- Closes the greased gear of a hollow robot joint towards the motor, and carries the front bearing and seal of the motor shaft.
- Datum: the rear face of the gear's fixed brim, rearward positive, mm.
- Brim: 52 across, bore 42, open forward to a thin diaphragm whose rear face is at -4.5. The diaphragm's sleeve has a bore of 26.8. An O-ring 43 x 0.6 in the brim's rear face seals against the plate.
- The gear's cam spins in that sleeve; its rear face is at -10.2.
- Shaft seal 17 x 23 x 3. Ball bearing 17 x 23 x 4, rear face at -0.7, with a spring washer in front that needs 1.2 of room.
- Motor housing: face at 1.5, register 43.8 x 2. Stator 42 across from 1.8; its end turns, 38.4 across, start at -0.2.
- Eight M2 screws on a 47 circle pass through.
- The cam has no coupling, so shaft, gear and housing must be concentric to about 0.01.
- Annual need: 3000.

Concentricity decides the process. The plate is turned from 6061-T6, with the pilot (41.99), the housing's spigot (43.79) and the bearing seat (23.01) cut in one chucking, so that no second clamping shifts them.

A hub 25.4 across reaches forward into the gear's sleeve and leaves 0.7 all round while the sleeve is round. The oval cam draws the sleeve in by up to 0.3 on its short axis, so at least 0.4 stays. It ends at -9.5, 0.7 short of the spinning cam. The seal sits in its front and the bearing in its rear. A lip 0.6 thick between them stops the seal and backs the spring washer. Nesting the hub in the gear saves length, since seal and bearing need no room of their own between gear and motor.

The web behind the diaphragm is 3.3 thick and stands 0.5 clear of it. A recess of 39.8 clears the end turns. Only 1.5 mm of flange lies between brim and housing, with eight 2.2 holes for the screws. The spigot's wall is 0.8 thick, because it has to fit round the stator.

The model, in build123d:

```python
"""Front plate 52. z runs rearward from the gear's front face, so the brief's datum, the brim's rear face, lies at z = 17."""

import math
from functools import cache
from types import SimpleNamespace as Sizes
from build123d import *

THREAD = {1.6: Sizes(pitch=0.35, clear=1.8, sink=3.3, head=3, key=1.5, pan=(3.2, 1.3)),  # ISO metric, socket and pan heads
          2: Sizes(pitch=0.4, clear=2.2, sink=4.2, head=3.8, key=1.5, pan=(4, 1.6)),
          2.5: Sizes(pitch=0.45, clear=2.7, sink=4.9, head=4.5, key=2, pan=(5, 2.1)),
          3: Sizes(pitch=0.5, clear=3.4, sink=6, head=5.5, key=2.5, pan=(5.6, 2.4))}
EDGE = 0.3
LOCATE = 0.01
K5 = 0.01
BEARING = {"6703": Sizes(bore=17, od=23, width=4, ring=2.2, flange=(24.5, 0.8)), "6705": Sizes(bore=25, od=32, width=4, ring=2.2, flange=(34, 1)),
           "6707": Sizes(bore=35, od=44, width=5, ring=2.2), "6805": Sizes(bore=25, od=37, width=7, ring=3.2, flange=(40, 1.5)),
           "6807": Sizes(bore=35, od=47, width=7, ring=3.2, flange=(50, 1.5))}
CLASS = {
    "S": Sizes(bore=12, tube=14, nose=16.5, flats=15.9, bearing="6703", washer=(0.2, 1.6, 2.4, 11), seal=3, seal_od=23, od=40, pcd=36, screw=1.6, stack_screw=14,
               brake=7, disc=30.5, coil=(23.4, 29), spring=(2.6, 0.3), rim=32, hub=15.2, magnets=(24.4, 26.2, 30.2), tracks=(9.4, 11.5, 14), pairs=15, spanner=1.5, board=42,
               plug=(14, 2.6), pad_y=17, pad_x=(2.4, 4.4, 5.9), wire=(1, 0.6), socket=(8, 4.4), socket_r=16, amps=5, peak=2.5),
    "M": Sizes(bore=19, tube=21, nose=24, flats=23.3, bearing="6705", washer=(0.3, 2, 2.6, 20), seal=4, seal_od=32, od=56, pcd=51, screw=2, stack_screw=16,
               brake=8.5, disc=43, coil=(33, 41.5), spring=(2.6, 0.45), rim=46, hub=22.5, magnets=(34.5, 39, 43), tracks=(13.3, 16.2, 20.5), pairs=21, spanner=2, board=57,
               plug=(19.6, 3.6), pad_y=23.8, pad_x=(3.6, 6.4, 8.2), wire=(1.8, 0.8), socket=(13, 5.5), socket_r=22.5, amps=20, peak=18.5),
    "L": Sizes(bore=28, tube=30, nose=34, flats=33, bearing="6707", washer=(0.4, 2.8, 2.7, 27), seal=4, seal_od=45, od=77, pcd=70, screw=2.5, stack_screw=16,
               brake=9.5, disc=62, coil=(45, 57), spring=(3.2, 0.55), rim=64, hub=32, magnets=(47, 55, 61), tracks=(18.5, 22.2, 29), pairs=29, spanner=3, board=77,
               plug=(24.4, 4.2), pad_y=34, pad_x=(5, 8.6, 10.6), wire=(2.2, 0.8), socket=(15, 6), socket_r=31, amps=30, peak=27)}
GEAR = {
    11: Sizes(cls="S", ratio=51, rated=3.5, peak=8.3, spline=41, band=1.5, ring_end=12, brim_end=17, plate_end=18.5, end=54, pcd=36, screw=2,
              holes=[30 * k for k in range(12)], flex=28, cam=(2.6, 6.8), neck=5.5, roller=2.2,
              stator=42, stack=9, turns=2, gap=29, rotor=20, torque=0.15, holds=0.16, bearing="6703"),
    14: Sizes(cls="M", ratio=101, rated=10, peak=45, spline=50, band=3, ring_end=17, brim_end=21, plate_end=24, end=67, pcd=44, screw=3,
              holes=[30 * k for k in range(12)], flex=37, cam=(3, 8.5), neck=10, roller=2.5,
              stator=50, stack=13, turns=3, gap=35, rotor=28, torque=0.39, holds=0.4, bearing="6705"),
    17: Sizes(cls="M", ratio=121, rated=31, peak=66, spline=60, band=4, ring_end=19.5, brim_end=24, plate_end=27.5, end=68, pcd=54, screw=3,
              holes=[18 * k for k in range(20)], flex=43, cam=(3, 9.5), neck=11, roller=3.5,
              stator=60, stack=13, turns=3, gap=43, rotor=33, torque=0.65, holds=0.55, bearing="6705"),
    20: Sizes(cls="M", ratio=121, rated=52, peak=108, spline=70, band=4, ring_end=22.5, brim_end=26.5, plate_end=30, end=69.5, pcd=62, screw=3,
              holes=[90 * k for k in range(4)] + [22.5 * (k + 0.5) for k in range(16)], flex=51, cam=(3, 10.5), neck=11, roller=4.5,
              stator=71, stack=12, turns=3, gap=52, rotor=42, torque=0.92, holds=0.9, bearing="6805"),
    25: Sizes(cls="L", ratio=121, rated=87, peak=214, spline=84, band=3, ring_end=25, brim_end=32.5, plate_end=36, end=81.5, pcd=77, screw=3,
              holes=[15 * k for k in range(24)], flex=63.5, cam=(3, 12), neck=13, roller=5.5,
              stator=85, stack=17, turns=4, gap=63, rotor=51, torque=1.83, holds=1.7, bearing="6807")}
QUARTERS = [0, 90, 180, 270]
MODULE = {
    "52": Sizes(gear=11, at=(-7, -74), heading=-26, roll=33, turn=86, od=52, front=3.5, ring=(8, 2, 16, 47, 7), flange=(41, 4), fixing=(6, 2.2),
                screws=QUARTERS, boss=0, radial=(8, 2.5, 25, 10), groove=None, step=None, seam=38.5, cover=(52, 42.4)),
    "72": Sizes(gear=17, at=(-180, -46), heading=-22.5, roll=1.5, turn=34.5, od=72, front=10.5, ring=(16, 2.5, 20, 67, 13.2), flange=(60, 4.5), fixing=(10, 3.1),
                screws=QUARTERS, boss=43, radial=(16, 3, 33.5, 7), groove=(45.2, 48.7), step=None, seam=52.5, cover=(72, 60)),
    "82": Sizes(gear=20, at=(-122.5, 73.5), heading=-28.5, roll=1, turn=87, od=82, front=10.5, ring=(16, 2.5, 20, 77, 14.5), flange=(70, 4.5), fixing=(10, 3.1),
                screws=QUARTERS, boss=53, radial=None, groove=(44.5, 49), step=None, seam=54, cover=(82, 70)),
    "98": Sizes(gear=25, at=(-60.5, 191), heading=-43, roll=13, turn=79, od=98, front=12, ring=(20, 3, 25, 92, 16.5), flange=(84, 4.5), fixing=(10, 3.1),
                screws=QUARTERS, boss=68, radial=(20, 3, 42.5, 11.5), groove=None, step=51, seam=64.5, cover=(93, 80)),
    "T74": Sizes(gear=14, at=(-23, -1), heading=-145, roll=0, turn=66, od=70, front=4.5, ring=(8, 3, 30, 64, 8.5), flange=(58, 11), fixing=(12, 7),
                 screws=GEAR[14].holes, rim=[a + k for a in QUARTERS for k in (15, 75)], dowel=None, body=58),
    "T84": Sizes(gear=17, at=(64, 153.5), heading=-145.5, roll=0, turn=96.5, od=80, front=3.5, ring=(12, 3, 35, 74, 7), flange=(71, 8.5), fixing=(14, 3.6),
                 screws=[a for a in GEAR[17].holes if a % 90], blank=QUARTERS, rim=[9 + 36 * k for k in range(10)], dowel=-9, body=66),
    "T95": Sizes(gear=20, at=(122.5, -26), heading=-144, roll=0, turn=124, od=90, front=3.5, ring=(12, 3, 35, 84, 7), flange=(81, 9), fixing=(14, 3.6),
                 screws=QUARTERS, rim=[15 + 30 * k for k in range(12)], dowel=0, body=77, pins=[22.5, 202.5])}
TEE = {
    "T74": Sizes(od=74, mouth=10.5, end=95, cap=98.5, branch=(72, 74), centre=58.5, drop=48, collar=69, blend=5, slant=0, shoulder=18, chamber=66, opening=58.5,
                 sunk=[a + k for a in QUARTERS for k in (30, 60)], tapped=QUARTERS),
    "T84": Sizes(od=84, mouth=10.5, end=108, cap=111.5, branch=(83.4, 83.4), centre=52.5, drop=54, collar=83, blend=3, slant=0, shoulder=0, chamber=76, opening=68,
                 sunk=[36 * k for k in range(10)], tapped=[90, 270]),
    "T95": Sizes(od=95, mouth=11, end=117, cap=131.5, branch=(94, 94), centre=58.5, drop=60, collar=94, blend=4.8, slant=6, shoulder=0, chamber=87, opening=75,
                 sunk=[15 + 30 * k for k in range(12)], tapped=QUARTERS)}
COLLAR_HOLE = 6
RIM_HOLE = 4
SOCKET_DEPTH = COLLAR_HOLE + RIM_HOLE  # takes the flange of the joint below
WINDOW = 20
WINDOW_STEP = 5
LEDGE = 13
FOOT = 4
PLATE_SPIGOT, PLATE_WEB, LIP, WASHER = (0.9, 2), 1, 0.6, 1.2  # the front plate's spigot round the stator, how far its web starts behind the front face of the gear's brim, its lip, the wave washer's room
WEB = 3.2
REAR_HUB = 6.2
TURN_GAP = 0.5
REAR = 13.5
BUSH_WALL = 1
PLUG_PLAY = 0.4
for c in CLASS.values():
    front = BEARING[c.bearing]
    c.journal, c.seat, c.width = front.bore, front.od, front.width
    c.shaft_bore, c.hole, c.bush = c.tube + 0.5, c.hub + 0.5, c.hub + 2 * BUSH_WALL
    c.notch = (c.plug[0] + PLUG_PLAY, c.pad_y - (c.plug[1] + PLUG_PLAY) / 2)  # width and floor
    c.middle = round((c.hole + c.rim) / 4, 1)  # radius of the header and of the encoder board's screws
    c.stack_seat = c.stack_screw - c.brake - (WEB - 0.1)
for g in GEAR.values():  # places along the bore that follow from the sizes above
    g.c, g.rear = CLASS[g.cls], BEARING[g.bearing]
    g.back = g.end - REAR  # the brake's back
    g.deck = g.back - g.c.brake  # rear face of the housing's web
    g.rear_bearing, g.hub_at = g.deck - g.rear.width, g.deck - min(g.rear.width, REAR_HUB)
    g.stack_end = g.deck - WEB - TURN_GAP - g.turns
    g.stack_at = g.stack_end - g.stack
    g.plate_back = g.stack_at - g.turns - TURN_GAP
    g.seal_at = min(g.cam[1] + 1, g.plate_back - g.c.width - WASHER - LIP - g.c.seal)
    g.front_bearing = g.seal_at + g.c.seal + LIP + WASHER
    g.pilot, g.spigot = g.flex + 0.8, g.stator + 2 * PLATE_SPIGOT[0]
    g.lead_y = min(max(g.c.pad_y, g.gap / 2 + 2.3), g.stator / 2 - 3.4)  # where the leads leave the winding
for name, m in MODULE.items():
    m.g, m.tee = GEAR[m.gear], TEE.get(name)
    m.c = m.g.c
    m.ring_angles = [360 / m.ring[0] * (k + 0.5 * bool(m.tee)) for k in range(m.ring[0])]
    m.free = [a for a in m.g.holes if a not in m.screws + getattr(m, "blank", [])]  # holes for the screws of the next link
    m.pins, sink = getattr(m, "pins", []), THREAD[m.g.screw].sink
    m.sink_mouth = round(sink * 2 / 3, 1) * (m.flange[0] - m.g.pcd < sink + 1)  # where the counterbores break into the rim
    m.ring_thread = m.ring[4] + m.ring[2] - m.g.plate_end - FOOT * bool(m.tee) + 1
for name, t in TEE.items():
    t.seat = MODULE[name].flange[1] + MODULE[name].g.plate_end + FOOT
    t.cap_pcd = t.od - (12 if t.slant else 8.5)
    t.window = (t.seat + LEDGE + 2, t.centre + MODULE[name].flange[0] / 2 - 4)
    t.ways = [(t.centre - WINDOW / 2, SOCKET_DEPTH + WINDOW_STEP), (t.window[0], t.drop - t.chamber / 2 + 4)]  # front end and depth of the harness's way, in two steps


def polar(radius, angle):
    return radius * math.cos(math.radians(angle)), radius * math.sin(math.radians(angle))


def rearward(pcd, angles, z):
    """Places on a bolt circle of a face that looks to the rear."""
    return [Pos(*polar(pcd / 2, a), z) for a in angles]


def contour(corners):
    """(radius, z) of a turned outline from its corners (diameter, z) or (diameter, z, chamfer)."""
    plain, points = [Vector(p[0] / 2, p[1]) for p in corners], []
    for k, corner in enumerate(corners):
        beside = (plain[k - 1], plain[(k + 1) % len(plain)])
        points += [plain[k] + (p - plain[k]).normalized() * corner[2] for p in beside] if len(corner) > 2 else [plain[k]]
    return [(p.X, p.Y) for p in points]


def section(corners):
    with BuildSketch(Plane.XZ) as sketch:
        with BuildLine():
            Polyline(contour(corners), close=True)
        make_face()
    return sketch.sketch


def plate_corners(name):
    """Its pilot centres it in the flexspline's brim, and its spigot centres the motor housing on it."""
    m = MODULE[name]
    g, c = m.g, m.c
    hub, pilot, spigot, web = min(c.seat + 4, g.flex - 2.6), g.stator - LOCATE, g.spigot - LOCATE, g.ring_end + PLATE_WEB
    lip, end, step = g.seal_at + c.seal, g.plate_end + PLATE_SPIGOT[1] - 0.1, g.stack_at - 0.3
    return [(c.seal_od, g.seal_at, EDGE), (hub, g.seal_at, EDGE), (hub, web), (pilot, web, EDGE), (pilot, g.brim_end), (m.od, g.brim_end, EDGE),
            (m.od, g.plate_end, EDGE), (spigot, g.plate_end), (spigot, end, EDGE), (g.stator + 0.2, end, 0.2), (g.stator + 0.2, step), (g.stator - 2.2, step),
            (g.stator - 2.2, g.plate_back), (c.seat + K5, g.plate_back, EDGE), (c.seat + K5, lip + LIP), (c.seat - 3, lip + LIP), (c.seat - 3, lip), (c.seal_od, lip)]


@cache
def make_front_plate(name):
    m = MODULE[name]
    with BuildPart() as plate:
        revolve(section(plate_corners(name)), Axis.Z)
        with Locations(rearward(m.ring[3], m.ring_angles, m.g.plate_end)):
            Hole(THREAD[m.ring[1]].clear / 2)
    return plate.part


result = make_front_plate('52')
```
